This is the large removable cover on the right flank of a scrubbing robot. Coordinates are (x ahead, z up) in mm from the floor under the axle.

Its neighbours leave an opening bounded below by (-150,323), (250,309), (497,315); ahead by (497,406), (492,408), (355,1046); above by (22,1095), (-28,1079). The corners at (355,1046) and (22,1095) have radii of 115 and 60. Behind, the tank's edge runs from (-156,540) to (-118,1050).

Eight M5 screws meet one seat plane, 10 mm outside the tank's flank: (398,696), (466,358), (152,358), (-108,701), (-100,368), (-78,1032), (113,1050), (308,997). The tank's points may be 2 mm out. A flange of the cover below stands 2.5 mm off the flank, up to z 347, and to 406 ahead of x 482.

Stay within 30 mm of the flank. People lean on it; mops and detergent splash it. 300 a year.

A cover about 640 by 780 mm at 300 a year suits thermoforming: 3 mm ABS over a single-sided tool, then trimmed and drilled.

A flat sheet this size would drum and show every wave, so the face is crowned to a 12 m radius, its top 24 mm outside the flank. The edge turns in with 5° of draft and an 8 mm radius, which stiffens the rim and lets the sheet leave its tool. The rim ends 3 mm off the flank, 0.5 mm clear of the lower cover's flange. The outline keeps a gap of about 3 mm to its neighbours.

At each screw a dimple with a 20 mm flat brings the sheet down to the seat plane. The holes are 10 mm for M5 screws, which gives 2.5 mm of play each way for the tank's 2 mm scatter. Large washers bridge them.

The model, in CadQuery:

```python
"""Right panel. y points left from the robot's middle, so the tank's right flank lies at y = -231."""

import cadquery as cq

SHELL_WALL = 3
PANEL_OUTLINE = [(-149, 326, 30), (-150, 540, 900), (-108, 1050, 20), (22, 1092, 58), (353, 1043, 113), (494, 385, 150), (494, 318, 20), (250, 312, 2000)]
PANEL_CROWN, PANEL_RADIUS, PANEL_Y, PANEL_SEAT = (170, 255, 690), 12000, 234, 241
PANEL_SCREWS = {"cheek": [(398, 696), (466, 358)], "clean": [(152, 358), (-108, 701), (-100, 368)], "recovery": [(-78, 1032), (113, 1050), (308, 997)]}
WIDE_HOLE = 10
DIMPLE_R = 10


def flank(y):
    """The plane at y in which side views are drawn (u = x, v = z); it looks toward -y."""
    return cq.Workplane("XZ", origin=(0, y, 0))


def outline(corners, y):
    """A flat face at y through corners (u, v, radius)."""
    points = [cq.Vector(u, y, v) for u, v, _ in corners]
    face = cq.Face.makeFromWires(cq.Wire.makePolygon(points, close=True))
    for u, v, r in corners:
        corner = cq.selectors.NearestToPointSelector((u, y, v)).filter(face.Vertices())
        face = face.fillet2D(r, corner)
    return face


ALL_PANEL_SCREWS = sum(PANEL_SCREWS.values(), [])


def panel_form(inset):
    """The right side panel as it is formed: a crowned face with a turned edge and a dimple at each screw."""
    base_y = -PANEL_Y + 6
    edge = outline(PANEL_OUTLINE, base_y).outerWire().offset2D(0.5 - inset)
    x, y, z = PANEL_CROWN
    crown = cq.Workplane("XY", origin=(x, PANEL_RADIUS - y, z)).sphere(PANEL_RADIUS - inset)
    form = (
        flank(base_y)
        .newObject(edge)
        .toPending()
        .extrude(36, taper=5)
        .intersect(crown)
        .faces("%SPHERE")
        .edges()
        .fillet(8 - inset)
    )
    for x, z in ALL_PANEL_SCREWS:
        dimple = cq.Solid.makeCone(
            DIMPLE_R + 0.45 * inset,
            DIMPLE_R + 12 + 0.45 * inset,
            14,
            cq.Vector(x, -(PANEL_SEAT + SHELL_WALL - inset), z),
            cq.Vector(0, -1, 0),
        )
        form = form.cut(cq.Workplane(obj=dimple))
    return form


def make_right_panel():
    inboard = flank(-PANEL_Y).rect(4000, 4000).extrude(-20)
    holes = (
        flank(-(PANEL_SEAT + SHELL_WALL + 1))
        .pushPoints(ALL_PANEL_SCREWS)
        .circle(WIDE_HOLE / 2)
        .extrude(-7)
    )
    return panel_form(0).cut(inboard).cut(panel_form(SHELL_WALL)).cut(holes)


result = make_right_panel()
```
